- Moving half of a 60 mm square crossed-roller slide. It carries a second slide, turned by 90°.
- Datum: slide centre, z = 0 at 0.5 mm above the base's flange; x forward.
- The base's ribs and rails rise to z = 5.5 within y = ±18.5.
- Two rails, 5.5 wide, 6 high, 60 long, hang from z = 5.5, backs at y = ±25; M2 screws at x = ±7.5 and ±22.5, y = ±22.5. The rail at -y must be adjustable sideways, with 120 N.
- Upper slide: sits at z = 14.5; M4 screws at (±25, ±25) enter 5 mm; 3 mm dowels at (±22, -12) set it square.
- Stop block: 10.5 mm wide, top at z = 6.5, one M2 screw at x = -27. Its hard plate leans on the rear face, where the drive screw pushes at z = 8.
- Stop pin: 2.5 mm at (0.25, 0), 200 N. Spring posts: 2 mm at (27.5, ±8.25).
- Clean room; 400 a year.

The table must hold two rails parallel below and a second slide square above. It is milled from C45, its rail seats ground straight through to 0.004 mm, then blackened.

A channel 39 mm wide and 6 mm high passes 0.5 mm over the base's ribs. Outside it, skirts about 5 mm thick back the rails. The one at -y is cut 0.2 mm thinner on its inside, and six M2.5 set screws through it press that rail inward for preload.

Above the rail seats 9 mm of steel remains. The M4 threads are 6.2 mm deep and their drill goes to 7.6 mm, so it stops 1.4 mm short of the ground seats.

The stop block has only one screw, so it lies in a slot 10.8 mm wide and 0.5 mm deep that keeps it from turning. The drive screw's push at z = 8 goes through the block's plate into solid steel, since the slot ends at 6.5. Holes for the dowels are reamed for a press fit.

CAD program (build123d, mm):

```python
"""X table."""

import math
from typing import NamedTuple
from build123d import *

class Screw(NamedTuple):
    """An ISO 4762 size with its holes."""

    d: float
    pitch: float
    head: float
    key: float
    clear: float
    bore: float


class Dome(NamedTuple):
    """A round screw head."""

    d: float
    height: float
    rim: float
    crown: float
    radius: float


class Spring(NamedTuple):
    """An extension spring, with the span of its posts and their distance from the slide's middle."""

    d: float
    wire: float
    coils: int
    free: float
    span: float
    y: float

    @property
    def fitted(self):
        """The hooks lie in the posts' necks."""
        return self.span + POST_NECK_D + self.wire


M2 = Screw(2, 0.4, 3.8, 1.5, 2.4, 4.2)
M2_5 = Screw(2.5, 0.45, 4.5, 2, 2.9, 5)
M4 = Screw(4, 0.7, 7, 3, 4.5, 8)
BUTTON_HEAD = Dome(d=7.6, height=2.2, rim=0.35, crown=3.1, radius=3.8)
EDGE = 0.3
CORNER = 0.5
STAGE = 60
HALF = STAGE / 2
MOUNT = 25  # stack joints: four M4 on a square of 50
MOUNT_SUNK = 0.8  # room between the button heads and the moving rails; the metal under them is thicker than a thread's run-out
MOUNT_THREAD = 6.2
GAP = 0.5
WAY_Y = 19
WAY_GAP = 1
RAIL_L, RAIL_W, RAIL_H = STAGE, 5.5, 6
CHANNEL_H = RAIL_H + GAP
TABLE_SEAT_Z = RAIL_H - GAP
CHANNEL_Y = WAY_Y + WAY_GAP / 2
TABLE_SHOULDER_Y = CHANNEL_Y + RAIL_W
PRELOAD_GAP = 0.2  # behind the adjustable rail
RAIL_HOLES = 4
RAIL_HOLE_PITCH = 15
RAIL_SCREW_Y = 2.5
RAIL_THREAD = 2.7
KEY_HOLE_SHIFT = 3
SIDE_PITCH = 8
BASE_SIDE_DROP = 2.5
TABLE_SIDE_HOLES, TABLE_SIDE_Z = 6, 3.3
BLOCK_SLOT_W, BLOCK_SLOT_DEPTH = 10.8, 0.5
BLOCK_THREAD = 4
OVERRUN = 0.5  # the stop lies this far beyond the screw's reach, so that it never takes the screw's thrust
PIN_D = 2.5
PIN_SEAT_D = 2.48
POST_D = 2
POST_NECK_D = 1
SPRING = Spring(d=5, wire=0.6, coils=41, free=33.5, span=52.5, y=8.25)
LAND_W = 11.5
DOWEL_SEAT_D = 2.98
Y_DOWEL_X = 12
Y_DOWEL_Y = 22


class Slide(NamedTuple):
    height: float
    flange: float
    travel: float
    ahead: float  # the part of the travel that lies in the way the screw points
    preload_side: int
    block_l: float
    block_screws: tuple  # from the table's end
    base_post_x: float
    pull: int  # the way in which the springs pull the table
    land: float
    spring: Spring
    pin_l: float  # half of a stop pin is pressed in
    table_rail_l: float

    @property
    def driven(self):
        """How far the screw drives the table against the springs before its collar seats."""
        return self.ahead if self.pull < 0 else self.travel - self.ahead

    @property
    def stops(self):
        """Where the table's pin, and where its block, meets the base's pin."""
        return sorted((self.pull * (self.travel - self.driven), -self.pull * (self.driven + OVERRUN)))

    @property
    def table_z(self):
        return self.flange + GAP

    @property
    def table_h(self):
        return self.height - self.table_z

    @property
    def spring_z(self):
        return self.flange + (CHANNEL_H - self.land) / 2

    @property
    def table_post_x(self):
        return self.base_post_x - self.pull * self.spring.span

    @property
    def base_pin_x(self):
        return -HALF + self.block_l + self.stops[1] + PIN_D / 2

    @property
    def table_pin_x(self):
        return self.base_pin_x + PIN_D - self.stops[0]

    @property
    def block_seat_z(self):
        return RAIL_H - self.land if self.land else RAIL_H + BLOCK_SLOT_DEPTH

    @property
    def table_shoulders(self):
        return [side * (TABLE_SHOULDER_Y + PRELOAD_GAP * (side == self.preload_side)) for side in SIDES]

    @property
    def table_rail_x(self):
        """The table's rails lie flush with its drive end."""
        return self.table_rail_l / 2 - HALF

    @property
    def table_rail_holes(self):
        return [(x + self.table_rail_x, y) for x, y in TABLE_RAIL_HOLES]

    @property
    def table_rail_thread(self):
        """Blind here; a table with a land is thin and tapped through."""
        return self.table_h - TABLE_SEAT_Z if self.land else RAIL_THREAD

    @property
    def key_holes(self):
        return [(x - math.copysign(KEY_HOLE_SHIFT, x), y) for x, y in TABLE_RAIL_HOLES if y * self.preload_side > 0]

    @property
    def mount_seat(self):
        return self.flange - BUTTON_HEAD.height - MOUNT_SUNK

    @property
    def base_side_z(self):
        return self.flange - BASE_SIDE_DROP

    @property
    def base_posts(self):
        return [(self.base_post_x, side * self.spring.y) for side in SIDES]

    @property
    def table_posts(self):
        return [(self.table_post_x, side * self.spring.y) for side in SIDES]

    @property
    def block_holes(self):
        return [(x - HALF, 0) for x in self.block_screws]


X_SLIDE = Slide(
    height=21, flange=6, travel=20, ahead=9.5, preload_side=-1, block_l=6, block_screws=(3,),
    base_post_x=-25, pull=-1, land=0, spring=SPRING, pin_l=10, table_rail_l=RAIL_L,
)
UP, DOWN = (0, 0, 1), (0, 0, -1)
ON_FLOOR = (Align.CENTER, Align.CENTER, Align.MIN)
HANGING = (Align.CENTER, Align.CENTER, Align.MAX)
SIDES = (-1, 1)
MOUNTS = [(i * MOUNT, j * MOUNT) for i in SIDES for j in SIDES]


def row(count, pitch):
    return [(k - (count - 1) / 2) * pitch for k in range(count)]


def facing(normal, points):
    """Places on a face, with z out of it."""
    return [Plane(point, z_dir=normal).location for point in points]


def level(z, points, normal=UP):
    return facing(normal, [(x, y, z) for x, y in points])


def drilled(places, d, depth):
    with Locations(*places):
        Cylinder(d / 2, depth, align=HANGING, mode=Mode.SUBTRACT)


def tapped(places, size, depth):
    """Blind threads; the tap drill goes two pitches deeper."""
    drilled(places, size.d, depth)
    drilled(places, size.d - size.pitch, depth + 2 * size.pitch)


def plate(length, height, profiled=None, edge=EDGE):
    """A blank of the stack's width whose front end lies at x = HALF; on the face that takes the ways, at z = profiled, only the long edges are broken."""
    with BuildPart() as blank:
        with BuildSketch() as outline:
            with Locations((HALF - length / 2, 0)):
                Rectangle(length, STAGE)
            chamfer(outline.vertices(), CORNER)
        extrude(amount=height)
        for z in (0, height):
            rim = blank.edges().filter_by_position(Axis.Z, z, z)
            chamfer(rim.filter_by(Axis.X) if z == profiled else rim, edge)
    return blank.part


RAIL_SCREW_XS = row(RAIL_HOLES, RAIL_HOLE_PITCH)
TABLE_RAIL_HOLES = [(side * x, side * (TABLE_SHOULDER_Y - RAIL_SCREW_Y)) for side in SIDES for x in RAIL_SCREW_XS]
Y_BASE_DOWELS = [(Y_DOWEL_X, side * Y_DOWEL_Y) for side in SIDES]
X_TABLE_DOWELS = [(y, -x) for x, y in Y_BASE_DOWELS]


def slide_table(s):
    """The moving plate, with the lower edge of its skirts at z = 0."""
    blank = plate(STAGE, s.table_h, profiled=0)
    with BuildPart() as table:
        add(blank)
        with BuildSketch():
            Rectangle(STAGE, 2 * CHANNEL_Y)
        extrude(amount=RAIL_H, mode=Mode.SUBTRACT)
        with Locations((0, s.preload_side * PRELOAD_GAP / 2, 0)):
            Box(STAGE, 2 * TABLE_SHOULDER_Y + PRELOAD_GAP, TABLE_SEAT_Z, align=ON_FLOOR, mode=Mode.SUBTRACT)
        for side in SIDES:
            holes = [(x, side * HALF, TABLE_SIDE_Z) for x in row(TABLE_SIDE_HOLES, SIDE_PITCH)]
            drilled(facing((0, side, 0), holes), M2_5.d, HALF - TABLE_SHOULDER_Y)
        with Locations((0, 0, RAIL_H)):
            if s.land:
                Box(STAGE, LAND_W, s.land, align=HANGING)
            else:
                Box(STAGE, BLOCK_SLOT_W, BLOCK_SLOT_DEPTH, align=ON_FLOOR, mode=Mode.SUBTRACT)
        tapped(level(TABLE_SEAT_Z, s.table_rail_holes, DOWN), M2, s.table_rail_thread)
        drilled(level(s.table_h, [(s.table_pin_x, 0)]), PIN_SEAT_D, s.table_h)
        drilled(level(s.table_h, s.table_posts), POST_D, s.table_h)
    return table.part


def stacking_table(s):
    blank = slide_table(s)
    with BuildPart() as table:
        add(blank)
        tapped(level(s.table_h, MOUNTS), M4, MOUNT_THREAD)
        tapped(level(s.block_seat_z, s.block_holes, DOWN), M2, BLOCK_THREAD)
    return table.part


blank = stacking_table(X_SLIDE)
with BuildPart() as table:
    add(blank)
    drilled(level(X_SLIDE.table_h, X_TABLE_DOWELS), DOWEL_SEAT_D, X_SLIDE.table_h)

result = table.part
```
